This piece closes the front of a 6 bar air cylinder and mounts it on a gun's front plate, which has a 76 mm centring bore and 9 mm holes 50 mm to each side of the axis and 34 mm to each side, 41 mm below it. From that plate's face, the 90 mm bore, 94 mm barrel ends 24 mm back and a loose piston stops against the cap 32 mm back; four M8 tie rods arrive on a 100 mm square, a bronze rod gland 32 mm across, with a 36 × 3 mm flange on the inside, is pressed in on the axis, and a G1/8 air hose joins at the left side, seen from the front, 20 mm above the axis and 12 mm back. Closing pushes it onto the plate with 6.5 kN, a blocked jaw can pull it off with 4.8 kN, and the frame below leaves 64 mm under the axis, a 50 mm wide copper strap in its middle only 62 mm at the plate's face; 120 a year.

Barrel, rod gland and front plate must share one axis. I mill the cap from aluminium 6061-T6 plate, cutting the barrel's spigot, the gland's seat and the seal groove in one set-up.

The plate is 130 × 120 × 24 mm: wide enough for the tie rods, 4 mm clear of the frame below and 2 mm clear of the copper strap. An 8 mm spigot of 89.95 mm enters the barrel with an O-ring. On the front, a 3 mm high pilot centres the cap in the 76 mm bore, so the mounting screws only pull. The 4.8 kN acts on the axis, level with the upper two of the four M8, so these take 2.4 kN each and the lower two hardly any; that is still little for an M8.

The tie rods' threads are 17 mm deep from behind, the mounting screws' 16 mm from the front. Air enters from the side and turns through a 5 mm drilling to the inner face. A recess there, 78 mm across and 1 mm deep, lets it spread over the loose piston while that rests on the cap. The cap is anodised.

The model, in build123d:

```python
"""Front cap. Origin on the cylinder's axis, in the face that lies on the front plate; z points to the front, y up."""

from build123d import *

G18, G14 = 9.73, 13.16  # G1/8 and G1/4 pipe threads
PITCH = {3: 0.5, 4: 0.7, 5: 0.8, 6: 1, 8: 1.25, 10: 1.5, 16: 1.5, 20: 1.5, G18: 0.907, G14: 1.337}
TAP_DRILL = {3: 2.5, 4: 3.3, 5: 4.2, 6: 5, 8: 6.8, 10: 8.5, 16: 14.5, 20: 18.5, G18: 8.8, G14: 11.8}
GROOVE_WIDTH = {1.5: 2, 2: 2.7, 2.5: 3.3, 3: 4, 3.5: 4.7}  # by O-ring cord
LEAD_IN = 0.5
RUN = 0.05
COATED = 0.15
PORT_DEPTH, WAY_D = 8, 6  # tapped length of a port; drilled air and water ways
AXIS_Z = 312  # cylinder axis
PILOT_D = 76
PILOT_L = 3
CYLINDER_SCREWS = [(s * y, z) for s in (-1, 1) for y, z in ((50, AXIS_Z), (34, 271))]
BORE = 90
END_PLATE, END_CORNER, TIE_ROD_PITCH, TIE_ROD_D = (130, 120), 8, 100, 8
FRONT_CAP_T = 24
PLUG_L = 8
TIE_RODS = [(y, z) for y in (-TIE_ROD_PITCH / 2, TIE_ROD_PITCH / 2) for z in (-TIE_ROD_PITCH / 2, TIE_ROD_PITCH / 2)]
STATIC_GROOVE = BORE - 4
GLAND_D = 32
GLAND_FLANGE = (36, 3)
PLUG_SEAL = PLUG_L / 2 - 0.3
STROKE_VALVE = dict(x=-302, length=48, height=35, thick=22, top=317, pitch=19)  # the air valve behind the cap; its hose runs level to the port, and so sets the port's height
ELBOW_RISE = 15
X = Vector(1, 0, 0)
Z = Vector(0, 0, 1)
UNDER = (Align.CENTER, Align.CENTER, Align.MAX)


def about(origin, points, *height):
    """Points of the gun's front view, measured from a piece's origin."""
    return [(p[0] - origin[0], p[1] - origin[1], *p[2:], *height) for p in points]


def section(*corners):
    """Half section of a turned piece through (diameter, z) or (diameter, z, chamfer)."""
    with BuildSketch(Plane.XZ) as sketch:
        Polygon(*[(c[0] / 2, c[1]) for c in corners], align=None)
        for d, z, size in [c for c in corners if len(c) == 3]:
            chamfer(sketch.vertices().sort_by_distance((d / 2, z, 0))[0], size)
    return sketch.sketch


def on_face(points, out):
    return Locations(*[Plane(origin=p, z_dir=out).location for p in points])


def bore(points, out, d, depth):
    with on_face(points, out):
        Cylinder(d / 2, depth, align=UNDER, mode=Mode.SUBTRACT)


def lead_in(points, out, d, size=LEAD_IN):
    with on_face(points, out):
        Cone(d / 2, d / 2 + size, size, align=UNDER, mode=Mode.SUBTRACT)


def seat(points, out, d, depth):
    """A reamed or bored hole with a lead-in."""
    bore(points, out, d, depth)
    lead_in(points, out, d)


def tapped(points, out, d, depth):
    """A blind thread, drilled three pitches deeper."""
    bore(points, out, d, depth)
    bore(points, out, TAP_DRILL[d], depth + 3 * PITCH[d])


def port(points, out, depth):
    """A G1/8 port, and the way drilled on from it."""
    tapped(points, out, G18, PORT_DEPTH)
    bore(points, out, WAY_D, depth)


def groove(inner, outer, z, width, centre=(0, 0)):
    """A ring groove about z, centred on that height."""
    revolve(section((inner, z - width / 2), (outer, z - width / 2), (outer, z + width / 2), (inner, z + width / 2)).moved(Pos(*centre)),
            Axis((*centre, 0), Z), mode=Mode.SUBTRACT)


def elbow_height(valve):
    return valve["top"] + ELBOW_RISE - AXIS_Z


def end_plate(thickness):
    with BuildSketch(Plane.XY.offset(-thickness)) as sketch:
        Rectangle(*END_PLATE)
        chamfer(sketch.vertices(), END_CORNER)
    return sketch.sketch


inner, rise = -FRONT_CAP_T - PLUG_L, elbow_height(STROKE_VALVE)
with BuildPart() as part:
    extrude(end_plate(FRONT_CAP_T), FRONT_CAP_T)
    revolve(section((0, inner), (BORE - RUN, inner, 1), (BORE - RUN, -1), (PILOT_D - COATED, -1), (PILOT_D - COATED, PILOT_L, LEAD_IN), (0, PILOT_L)), Axis.Z)
    groove(STATIC_GROOVE, BORE, -FRONT_CAP_T - PLUG_SEAL, GROOVE_WIDTH[2.5])
    bore([(0, 0, inner)], -Z, BORE - 12, 1)  # lets the air in ahead of the stop piston
    bore([(0, 0, inner)], -Z, GLAND_FLANGE[0] + 1, GLAND_FLANGE[1] + 1)
    seat([(0, 0, inner + GLAND_FLANGE[1] + 1)], -Z, GLAND_D, PILOT_L - inner)
    tapped([(*p, -FRONT_CAP_T) for p in TIE_RODS], -Z, TIE_ROD_D, 17)
    tapped(about((0, AXIS_Z), CYLINDER_SCREWS, 0), Z, 8, 16)
    port([(-END_PLATE[0] / 2, rise, -FRONT_CAP_T / 2)], -X, END_PLATE[0] / 2 - 21)
    bore([(-25, rise, inner)], -Z, 5, PLUG_L + FRONT_CAP_T / 2)

result = part.part
```
